A vacuum gripper's frame is bolted to a flange that stays on the robot's wrist. Design the plate between them. The datum is the plate's centre, x across, y to the rear.

- Above: a slotted spine 50 wide along y. Slots at x = ±12.5, mouths 6.2 wide, lips 2.5 thick; M5 nuts inside rise 0.9 into the mouths. Screws are M5 x 12 cap heads, tightened to 4 N m.
- Below: a flange 110 x 76, centred on (0, 14), with a 31.96 boss 2.5 high there and a 6 mm dowel at (0, 39), standing 4.5 high.
- The flange has four M5 threads, 92 x 34 about (0, 14), screwed from above with the spine in place.
- Vacuum comes up at (±39, 14), inside face seals up to 16.8 across, to G1/8 elbows.
- Side load along the spine: 116 N.
- 50 a year.

The plate is 6061-T6, 110 x 120 x 10, milled from both sides and anodised. It is as wide as the flange but longer, so the spine's four screws can stand 104 mm apart.

Those screws go in from below, where the flange half covers the rear two. Counterbores 5.3 deep sink the 5 mm heads and leave 4.7 under them. At 4 N m each screw gives about 4 kN, so friction holds 4 x 4,000 x 0.15 = 2.4 kN against 116 N.

A key 6 wide and 94 long squares the plate to one slot. It is 1.2 high, which leaves 0.4 to the nuts' ribs, so the nuts pull on the lips.

Below, a 32 H7 seat 3 deep centres the boss. The dowel's slot is 6.06 wide but 8 long: it sets the angle without fighting the seat. The vacuum holes are threaded G1/8 right through, so the elbows need no other hole.

The model, in OpenSCAD:

```openscad
// Adapter plate.

$fn = 96;

PROFILE = 25;
// keys that stand in a slot's mouth, clear of the slot nuts' ribs, and square a plate to the profile
KEY_W = 6;
KEY_H = 1.2;
KEY_EDGE = 0.3;
ADAPTER_W = 110;
ADAPTER_L = 120;
ADAPTER_T = 10;
ADAPTER_R = 3;
ADAPTER_EDGE = 1;
ADAPTER_SCREW_Y = 52;
ADAPTER_GRIP = 4.7;
ADAPTER_KEY_L = 94;
FLANGE_Y = 14;
ISO_PCD = 50;
PILOT = 32;
PILOT_DEEP = 3;
DOWEL_SLOT = [6.06, 8];
DOWEL_DEEP = 5.5;
FLANGE_SCREW_PITCH = [92, 34];
INLET_X = 39;
M5_CLEAR = 5.5;
M5_SINK = 10;
G18_D = 9.73;  // G1/8, ISO 228
LEAD_IN = 0.5;
eps = 0.01;

// Stands on z = 0, with a lead-in round its top.
module key(width, length) {
    hull() {
        translate([0, 0, -eps])
            linear_extrude(KEY_H - KEY_EDGE + eps)
                square([width, length], center = true);
        linear_extrude(KEY_H)
            square([width - 2 * KEY_EDGE, length - 2 * KEY_EDGE], center = true);
    }
}

module blank() {
    hull()
        for (x = [-1, 1], y = [-1, 1])
            translate([x * (ADAPTER_W / 2 - ADAPTER_R), y * (ADAPTER_L / 2 - ADAPTER_R), 0]) {
                cylinder(r = ADAPTER_R, h = ADAPTER_T - ADAPTER_EDGE);
                translate([0, 0, ADAPTER_T - ADAPTER_EDGE])
                    cylinder(r1 = ADAPTER_R, r2 = ADAPTER_R - ADAPTER_EDGE, h = ADAPTER_EDGE);
            }
}

module through_hole(d) {
    translate([0, 0, -eps])
        cylinder(d = d, h = ADAPTER_T + 2 * eps);
}

module pilot() {
    translate([0, 0, -eps]) {
        cylinder(d = PILOT, h = PILOT_DEEP + eps);
        cylinder(r1 = PILOT / 2 + LEAD_IN + eps, r2 = PILOT / 2, h = LEAD_IN + eps);
    }
}

module dowel_slot() {
    translate([0, 0, -eps])
        linear_extrude(DOWEL_DEEP + eps)
            hull()
                for (y = [-1, 1])
                    translate([0, y * (DOWEL_SLOT[1] - DOWEL_SLOT[0]) / 2])
                        circle(d = DOWEL_SLOT[0]);
}

module sunk_screw() {
    through_hole(M5_CLEAR);
    translate([0, 0, -eps])
        cylinder(d = M5_SINK, h = ADAPTER_T - ADAPTER_GRIP + eps);
}

difference() {
    union() {
        blank();
        translate([PROFILE / 2, 0, ADAPTER_T])
            key(KEY_W, ADAPTER_KEY_L);
    }

    translate([0, FLANGE_Y, 0])
        pilot();

    // the dowel clocks it
    translate([0, FLANGE_Y + ISO_PCD / 2, 0])
        dowel_slot();

    for (x = [-1, 1], y = [-1, 1])
        translate([x * PROFILE / 2, y * ADAPTER_SCREW_Y, 0])
            sunk_screw();

    translate([0, FLANGE_Y, 0]) {
        for (x = [-1, 1], y = [-1, 1])
            translate([x * FLANGE_SCREW_PITCH[0] / 2, y * FLANGE_SCREW_PITCH[1] / 2, 0])
                through_hole(M5_CLEAR);
        for (x = [-1, 1])
            translate([x * INLET_X, 0, 0])
                through_hole(G18_D);
    }
}
```
